Close the rear opening of a robot's elbow housing with a removable cover.

In the plane of the rim, x across and y up from the forearm's axis, the outline has corners at (±76, 61), (±76, -42) and (±46, -78), rounded to radii of 48, 30 and 24 mm, and its top and bottom edges rise or fall by 2 to 3 mm toward the middle. The rim is 16 mm wide. Its M5 threads lie at (±26, 54), (±58, 39), (±68, -28) and (±30, -71). A 1 mm gasket goes under the cover.

A hose 42.5 mm across bows round the back of the elbow. Its middle passes 66 mm out from the rim at (64, -24), coming closer to the rim as it runs outward. A second hose passes 21 mm out at (-58, -86) and 34 mm out at (65, -76). Neither may rub on the cover. Air inside may reach 0.5 bar. Expect paint mist, thinners and 300 robots a year.

Pressure on some 12,500 mm² gives 625 N, or under 80 N on each of eight screws. The hose matters more for the shape. A square box 52 mm high would reach into its path near x = 62, while a dome falls away there.

So the cover is a smooth dome, 52 mm high in all, on a 6 mm flange that follows the rim. The dome starts 14 mm inside the edge, which leaves a brim for the screws. Its curve also carries the pressure as a shell and lets paint run off.

One lower corner of the flange is bevelled for the second hose. Near (-49, -73) a square upper edge would be 20.9 mm from the hose's middle, and the hose's radius is 21.25 mm, so the two would rub by some 0.4 mm. The bevel is a flat at 45° that faces the hose. It is 4 mm deep in its middle and runs out at x = -37 and x = -65. The nearest metal is then 23.3 mm from the hose's middle, which leaves about 2 mm of air.

Sand casting in A356 suits this double curve at 300 a year. The wall thins from 5.5 mm at the brim to 4 mm at the crown, so the metal sets from the crown toward the brim, where it is fed. Inside and outside both narrow upward and draw freely. The joint face is milled. Socket heads bear on spot faces 10 mm across. The cover is painted white.

The part in CadQuery (millimetres):

```python
"""Tail cover. z = 0 is its joint face, which lies on the gasket 1 mm out from the rim; +z points away from the elbow."""

import cadquery as cq

SCREW_CLEARANCE = 5.5  # M5
SPOT_DEPTH = 1
SPOT_SOCKET = 10


def outline(corners, z=0):
    """A polygon at height z with rounded corners; the third number is that corner's own radius."""
    wire = cq.Wire.makePolygon([cq.Vector(x, y, z) for x, y, _ in corners], close=True)
    for x, y, r in corners:
        if r:
            corner = min(wire.Vertices(), key=lambda v: (v.Center() - cq.Vector(x, y, z)).Length)
            wire = wire.fillet2D(r, [corner])
    return wire


def inset(points, by):
    """A counter-clockwise polygon with each side moved in."""
    sides = []
    for a, b in zip(points, points[1:] + points[:1]):
        start = cq.Vector(a[0], a[1], 0)
        along = (cq.Vector(b[0], b[1], 0) - start).normalized()
        sides.append((start + cq.Vector(-along.y, along.x, 0) * by, along))
    corners = []
    for (p, u), (q, v) in zip(sides[-1:] + sides[:-1], sides):
        corner = p + u * ((q - p).cross(v).z / u.cross(v).z)
        corners.append((corner.x, corner.y))
    return corners


DISH_FLANGE = 6
ELBOW_TAIL = [(0, 64, 0), (-76, 61, 48), (-76, -42, 30), (-46, -78, 24), (0, -80, 0), (46, -78, 24), (76, -42, 30), (76, 61, 48)]
TAIL_SCREWS = [(y * side, z) for y, z in ((26, 54), (58, 39), (68, -28), (30, -71)) for side in (1, -1)]
TAIL_HEIGHT = 52


def shrunk(by):
    """The corners of the elbow's section, moved in all round."""
    return [(*p, q[2] - by if q[2] else 0) for p, q in zip(inset(ELBOW_TAIL, by), ELBOW_TAIL)]


TAIL_DOME = [(1, 0), (0.975, 0.35), (0.92, 0.65), (0.8, 0.89), (0.55, 1)]  # shares of its width and of its height
TAIL_BRIM, TAIL_WALL, TAIL_CROWN = 14, 5.5, 4  # the wall thins from the brim, where it is fed, to the crown
HOSE_BEVEL = (
    cq.Location((-49.7, -72.8, DISH_FLANGE - 4))
    * cq.Location((0, 0, 0), (0, 0, 1), -130)
    * cq.Location((0, 0, 0), (0, 1, 0), 45)
)  # a flat on the flange's corner that faces the second hose


def tail_dome(by, foot, top):
    """The smooth dome, moved in from the cover's edge by so much."""
    corners = shrunk(by)
    sections = [
        outline([tuple(size * v for v in corner) for corner in corners], foot + rise * (top - foot))
        for size, rise in TAIL_DOME
    ]
    return cq.Workplane(obj=cq.Solid.makeLoft(sections))


def tail_cover_body():
    bevel = cq.Workplane(cq.Plane(HOSE_BEVEL)).circle(30).extrude(10)
    return (
        cq.Workplane("XY")
        .add(outline(ELBOW_TAIL))
        .toPending()
        .extrude(DISH_FLANGE, taper=2)
        .cut(bevel)  # before the dome is added, which it must not cut
        .union(tail_dome(TAIL_BRIM, DISH_FLANGE, TAIL_HEIGHT))
    )


def tail_cover_room():
    by, foot = TAIL_BRIM + TAIL_WALL, DISH_FLANGE - 1
    mouth = cq.Solid.makeLoft([outline(shrunk(by - (foot - z) / 6), z) for z in (0, foot)], True)
    return tail_dome(by, foot, TAIL_HEIGHT - TAIL_CROWN).union(cq.Workplane(obj=mouth))


cover = tail_cover_body().cut(tail_cover_room())

# the cutter also clears a wall or fillet that rises beside the mouth
cover = (
    cover.copyWorkplane(cq.Workplane("XY", origin=(0, 0, DISH_FLANGE + SPOT_SOCKET)))
    .pushPoints(TAIL_SCREWS)
    .cboreHole(SCREW_CLEARANCE, SPOT_SOCKET, SPOT_SOCKET + SPOT_DEPTH)
)

result = cover
```
